In a pallet stacker's lift carriage, this piece joins the two side plates and supports two sliding fingers right at the bay. The carriage is welded.

Datum in mm: u from the carriage's middle, z from the floor with the carriage at its lowest. The side plates' inner faces are at u ±146. A base plate lies below z 6.

The fingers slide through at u ±116, z 45 to 60, each in a plastic liner. A liner's body is 46 x 24.5 with 3 mm corners and 10 deep, centred on z 53.25. Two M5 screws hold it, 11 to either side and 26 below that centre. A catch 10 wide, standing 6 over the finger, passes through too.

A drive's two lugs, 8 thick and 26 high, are welded on at u 47.5 and 84.5, z 75, and pull with 600 N. One liner may press down with 3.1 kN. We build 300 a year.

The load is a downward push close to each side plate, so an upright plate on edge suits it. I cut it by laser from 10 mm S235, as deep as the liner's body, and tap the M5 holes. It is welded in and powder coated with the carriage.

It is 292 mm long, to fill the space between the side plates, and stands from z 16 to 94. The windows are 46.4 x 24.9 mm, 0.2 mm clear of the liner all round. Below each remains a strip 24.8 mm high. Taken as a simple beam over the window, it sees 3,100 x 46 / 4 = 36 Nm, or about 35 MPa.

Above each finger the window has a notch 14 mm wide, up to z 71. The catch passes with 2 mm at each side and 5 mm above. The solid plate between the windows takes the drive's lugs.

The model, in CadQuery:

```python
"""Finger bridge. x is the brief's u, y is its z (up from the floor); the plate's thickness lies evenly about the program's z = 0."""

import cadquery as cq

SIDE_Y = 146
FINGER_T = 15
FINGER_W = 36
FINGER_Y = 116
FINGER_TOP = 60
LINER_WINDOW = (FINGER_W + 2, FINGER_T + 1.5)
LINER_WALL = 4
LINER_R = 3
LINER = (LINER_WINDOW[0] + 2 * LINER_WALL, LINER_WINDOW[1] + 2 * LINER_WALL)
LINER_SCREWS = [(-11, -26), (11, -26)]
LINER_PLAY = 0.4
LINER_Z = FINGER_TOP - FINGER_T + LINER_WINDOW[1] / 2
BRIDGE_T, BRIDGE_Z = 10, (16, 94)  # it joins the carriage's sides, and bears the fingers at the bay
PAWL_WAY = (14, 11)  # for the catch, through the liner and the bridge: wide, and high over the finger

bridge = cq.Workplane("XY").box(2 * SIDE_Y, BRIDGE_Z[1] - BRIDGE_Z[0], BRIDGE_T).translate((0, sum(BRIDGE_Z) / 2, 0))

window = (
    cq.Workplane("XY")
    .box(LINER[0] + LINER_PLAY, LINER[1] + LINER_PLAY, 2 * BRIDGE_T)
    .edges("|Z")
    .fillet(LINER_R)
)
screws = cq.Workplane("XY").pushPoints(LINER_SCREWS).circle(2.5).extrude(BRIDGE_T, both=True)
pawl_way = (
    cq.Workplane("XY")
    .box(*PAWL_WAY, 2 * BRIDGE_T)
    .edges("|Z")
    .fillet(2)
    .translate((0, PAWL_WAY[1] / 2, 0))
)

for x in (-FINGER_Y, FINGER_Y):
    # The window and the two M5 holes for a liner.
    bridge = bridge.cut(window.translate((x, LINER_Z, 0))).cut(screws.translate((x, LINER_Z, 0)))
    bridge = bridge.cut(pawl_way.translate((x, FINGER_TOP, 0)))

result = bridge
```
